A drone's motion sensors sit on a small steel block, 20 mm square and 28 g with its circuit board, and this part carries that block on the floor of the body while keeping rotor vibration away from it. The rotors shake the floor at 66 Hz in hover and 75 Hz when working harder; the floor has a raised key about 13.7 mm square and 1 mm high, centred under the block, to locate the part. It works from -20 to 45 °C, and we need 10,000 a year.

To isolate at 66 Hz the block's own frequency must lie well below that. I aim at 30 Hz: 28 g then needs a stiffness of about 1 N/mm, and only 1 / ((66/30)² - 1), about a quarter, of the hover vibration gets through. The block sinks 0.28 N / 1 N/mm = 0.3 mm under its own weight.

A full square of foam would be too stiff and would sit on top of the key. So I cut a frame, 20 mm outside with a 3 mm rim. Its 14 mm window drops over the key and needs no other locating. That leaves about 190 mm² of foam, 6 mm thick, so the sheet must be very soft, about 0.03 MPa. It must stay soft at -20 °C too: at 2.4 times that stiffness the block's own frequency is 46 Hz, and practically all the hover vibration gets through. Many soft polyurethane foams stiffen badly in frost, so the sheet's stiffness has still to be measured at -20 °C before it is chosen.

A steel-rule die cuts it from sheet that already has adhesive on both faces, so it needs no screws, which would bypass the spring.

The model, in FreeCAD:

```python
"""Inertial foam."""

import FreeCAD as App
import Part
from FreeCAD import Vector


GASKET_W = 3.2
COVER_SEAL_T = 1.5
IMU_W = 20
IMU_FOAM_W = 3
IMU_FOAM_T = 6
IMU_FOAM = (IMU_W, IMU_W, 4, IMU_FOAM_W, IMU_FOAM_T)


def pad(length, width, thickness, radius=0):
    block = Part.makeBox(length, width, thickness, Vector(-length / 2, -width / 2, 0))
    if radius:
        upright = [e for e in block.Edges if abs(e.CenterOfMass.z - thickness / 2) < 1e-6]
        block = block.makeFillet(radius, upright)
    return block


def foam_frame(length, width, corner, rim=GASKET_W, thickness=COVER_SEAL_T):
    foam = pad(length, width, thickness, corner)
    return foam.cut(pad(length - 2 * rim, width - 2 * rim, thickness, corner - rim))


result = foam_frame(*IMU_FOAM)
Part.show(result)
```
